The lowest cover of a round delivery robot is also its bumper. It hangs on four rubber mounts, by lugs that reach its inside at ±45 and ±120 degrees from the front, and when a foot pushes it in it must press a switching strip whose face is at radius 254.5 mm. The cover above has an outside radius of 258 mm and its lower edge 158.6 mm above the floor; the two should look flush. A separate door fills the rear 42 degrees. Three pairs of ultrasonic sensors look out 71 mm above the floor, at 0 and ±60 degrees, each pair 31 mm apart in rubber sleeves 21 mm across. It must pass 10 mm sills and survive knocks from shoes and trolleys. 150 robots a year, with little money for tooling.

Flush outside at 258 mm and a strip at 254.5 mm leave 3.5 mm. A 3 mm wall puts the inside at 255 mm, so the skirt moves only 0.5 mm before it touches the strip.

The shape curves one way only. It can therefore be cut flat by laser, about 1,424 by 127 mm, and rolled hot over a drum. A formed or moulded ring would need a large tool for the same result. ABS takes knocks, bends well when warm, paints well and can be bonded to the lugs inside.

The wall runs from 31 to 158 mm above the floor: well over a 10 mm sill below, and 0.6 mm short of the cover above, so that it can float. It spans 318 degrees and leaves the door's opening at the back.

The six sensor holes are 20.5 mm, half a millimetre under the sleeves, so the rubber grips and seals without any clip.

The model, in CadQuery:

```python
"""Skirt."""

import math
import cadquery as cq

BASE_R, SKIRT_Z, SKIRT_TOP, SKIN_T = 258, 31, 158, 3
DOOR_HALF = 21
SONAR_PITCH = 31
SLEEVE_D = 21
SLEEVE_GRIP = 0.5
SKIRT_SONAR_Z = 71
SKIRT_SONAR_ANGLES = (-60, 0, 60)
SIDES = (-1, 1)

SKIRT_ARC = (DOOR_HALF - 180, 360 - 2 * DOOR_HALF)
SKIRT_HOLES = [(a + side * math.degrees(math.asin(SONAR_PITCH / 2 / (BASE_R - SKIN_T / 2))), SKIRT_SONAR_Z, SLEEVE_D - SLEEVE_GRIP) for a in SKIRT_SONAR_ANGLES for side in SIDES]


def skirt_wall(start, sweep, holes):
    wall = (
        cq.Workplane("XZ")
        .moveTo(BASE_R - SKIN_T / 2, (SKIRT_Z + SKIRT_TOP) / 2)
        .rect(SKIN_T, SKIRT_TOP - SKIRT_Z)
        .revolve(sweep, (0, 0, 0), (0, 1, 0))
        .rotate((0, 0, 0), (0, 0, 1), start)
    )
    for angle, z, d in holes:
        hole = (
            cq.Workplane("YZ", origin=(BASE_R, 0, z))
            .circle(d / 2)
            .extrude(6, both=True)
            .rotate((0, 0, 0), (0, 0, 1), angle)
        )
        wall = wall.cut(hole)
    return wall


result = skirt_wall(*SKIRT_ARC, SKIRT_HOLES)
```
